- Lets a walking aid's leg rod turn for sideways leg movement, while passing on at most 3.6 N m of bending.
- Datum: the face of a 3 mm arm is z = 0, and x runs along the rod. The arm has an 8 mm locating hole at x = 21 and an M4 clearance hole at x = -2.
- The rod, 5.96 mm across, enters from the +x end at z = 8, and ends at x = 2.5.
- It runs in two press-in bushes, 6 x 8 x 6 mm.
- A stop is pinned on the rod's end, centred on x = 6: a 9 mm hub, 8 mm long, with a 70 degree lug reaching 6.8 mm from the axis. It must hold the rod in and limit it to 110 degrees of turn. It is too wide to pass the bushes.
- Height off the arm: 19 mm at most.
- Outdoors; 4,000 a year.

The rod's bending becomes a pair of forces on the bushes. Their middles are 9.8 mm apart, so 3.6 N m makes 367 N on each, or 10 MPa over 6 x 6 mm, which is light for a lined bush.

The body is milled from 6061-T6 bar, 37 x 16 x 14.5 mm, with 4 mm of metal beside the rear bush. Beside the front one the round nose thins this to 3.3 mm at the bush's middle and 0.9 mm at the seat's mouth. One 8 mm seat, bored from the front, holds both of them in line.

The rod stop can't come through that seat, so it drops into a pocket from the arm's side, and the arm then closes the pocket. The pocket is 14 mm wide down to the rod's axis and 11 mm below that. The two ledges this leaves catch the lug's flanks flat after 110 degrees.

A 7.91 mm pilot and one M4 thread, 23 mm apart, fix position and angle. Hard anodising protects the ledges; the bush seat is masked.

CAD program (FreeCAD, mm):

```python
"""Rod socket."""

import FreeCAD as App
import Part
from FreeCAD import Vector
from math import radians, tan

LEAD_IN = 0.4
SOCKET_L, SOCKET_W, SOCKET_T, SOCKET_EDGE = 37, 16, 14.5, 1
SOCKET_AXIS, SOCKET_BORE, SOCKET_SEAT_END, SOCKET_MOUTH, SOCKET_LEAD = 8, 6.3, 11.5, 27.3, 30
BUSH_D = 8
PILOT_D, PILOT_L, PILOT_PLAY, SOCKET_SCREW_AT, SOCKET_THREAD_L = 8, 2.7, 0.09, -2, 8.5
ROD_PIN_AT = 6
POCKETS, POCKET_CORNER = [(8.9, 14, SOCKET_AXIS), (8.3, 11, 13)], 1.6  # length, width and depth for the rod stop's lug and hub
PITCH = {4: 0.7, 5: 0.8}
SOCKET_SPAN = SOCKET_L - SOCKET_W
SOCKET_FRONT = SOCKET_L - SOCKET_W / 2


def make_rod_socket():
    """Lies on the arm at z = 0, which covers its pocket; the rod turns in two bushes about x, for abduction."""
    r = SOCKET_W / 2
    outline = Part.Wire([
        Part.LineSegment(Vector(0, -r, 0), Vector(SOCKET_SPAN, -r, 0)).toShape(),
        Part.Arc(Vector(SOCKET_SPAN, -r, 0), Vector(SOCKET_FRONT, 0, 0), Vector(SOCKET_SPAN, r, 0)).toShape(),
        Part.LineSegment(Vector(SOCKET_SPAN, r, 0), Vector(0, r, 0)).toShape(),
        Part.Arc(Vector(0, r, 0), Vector(-r, 0, 0), Vector(0, -r, 0)).toShape(),
    ])
    socket = Part.Face(outline).extrude(Vector(0, 0, SOCKET_T))
    socket = socket.makeFillet(SOCKET_EDGE, [e for e in socket.Edges if e.CenterOfMass.z > SOCKET_T - 0.01])

    pilot = Part.makeCylinder((PILOT_D - PILOT_PLAY) / 2, PILOT_L, Vector(SOCKET_SPAN, 0, -PILOT_L))
    pilot = pilot.makeChamfer(LEAD_IN, [e for e in pilot.Edges if e.CenterOfMass.z < -PILOT_L + 0.01])
    socket = socket.fuse(pilot).removeSplitter()

    # lead-in, seat and shoulder for the bushes
    bore, seat = SOCKET_BORE / 2, BUSH_D / 2
    points = [(ROD_PIN_AT, 0), (SOCKET_FRONT, 0), (SOCKET_FRONT, seat + (SOCKET_FRONT - SOCKET_MOUTH) * tan(radians(SOCKET_LEAD))), (SOCKET_MOUTH, seat),
              (SOCKET_SEAT_END, seat), (SOCKET_SEAT_END, bore), (ROD_PIN_AT, bore), (ROD_PIN_AT, 0)]
    profile = Part.Face(Part.makePolygon([Vector(x, y, SOCKET_AXIS) for x, y in points]))
    socket = socket.cut(profile.revolve(Vector(0, 0, SOCKET_AXIS), Vector(1, 0, 0), 360))

    for length, width, depth in POCKETS:  # the two ledges between them are the abduction stops
        pocket = Part.makeBox(length, width, depth, Vector(ROD_PIN_AT - length / 2, -width / 2, 0))
        pocket = pocket.makeFillet(POCKET_CORNER, [e for e in pocket.Edges if e.BoundBox.ZLength > depth / 2])
        socket = socket.cut(pocket)

    screw_at = Vector(SOCKET_SCREW_AT, 0, 0)
    socket = socket.cut(Part.makeCylinder(2, SOCKET_THREAD_L, screw_at))  # M4
    socket = socket.cut(Part.makeCylinder((4 - PITCH[4]) / 2, SOCKET_THREAD_L + 2, screw_at))
    return socket.removeSplitter()


result = make_rod_socket()
Part.show(result)
```
